- Crossbar near the foot of a telescopic push handle. It ties the two legs together and ends the handle's downward slide.
- Legs: steel tubes, 16 mm outside, parallel, 210 mm between centres.
- Measured up the legs from their pivot, the bar's centre is at 45 mm.
- Two sliding sleeves, 22 mm outside, run on the legs. In use their lower ends are at 318 mm; folding needs at least 240 mm of travel, and they then rest on this bar.
- People will grab it to lift: allow 180 N at its middle.
- Outdoors, all weathers. 60 a year.

A tube of the legs' own diameter suits this bar: at 16 mm, its ends can be notched with a 16 mm hole saw to sit round the legs. The weld then runs on a close joint and the bar finds its own position in the jig.

It is cut 202 mm long before notching, which leaves 194 mm between the legs. With a 1.5 mm wall the section modulus is 227 mm³. Even taken as simply supported, 180 N at the middle gives 8.7 N·m and 38 MPa in S235.

Its upper edge is 53 mm from the pivot. The sleeves, wider than the legs, land on the bar's ends right beside the welds, so they hardly bend it. Travel is 265 mm.

Powder coating is done on the welded handle.

The part in CadQuery (millimetres):

```python
"""Low bar.

The origin is the bar's middle, 45 mm up the legs from their pivot; z runs along the bar, x up the legs.
"""

import math
import cadquery as cq

DECK_WALL = 1.5
LEG_Y = 105
LEG_D = 16
BOTH = (-1, 1)

d = LEG_D
wall = DECK_WALL
span = 2 * LEG_Y
mate = LEG_D

back = math.ceil(math.sqrt(mate**2 - d**2) / 2 + 0.5) if mate > d else d // 4
tube = (
    cq.Workplane("XY", origin=(0, 0, back - span / 2))
    .circle(d / 2)
    .circle(d / 2 - wall)
    .extrude(span - 2 * back)
)
holes = (
    cq.Workplane("YZ")
    .pushPoints([(0, s * span / 2) for s in BOTH])
    .circle(mate / 2)
    .extrude(d, both=True)
)

result = tube.cut(holes)
```
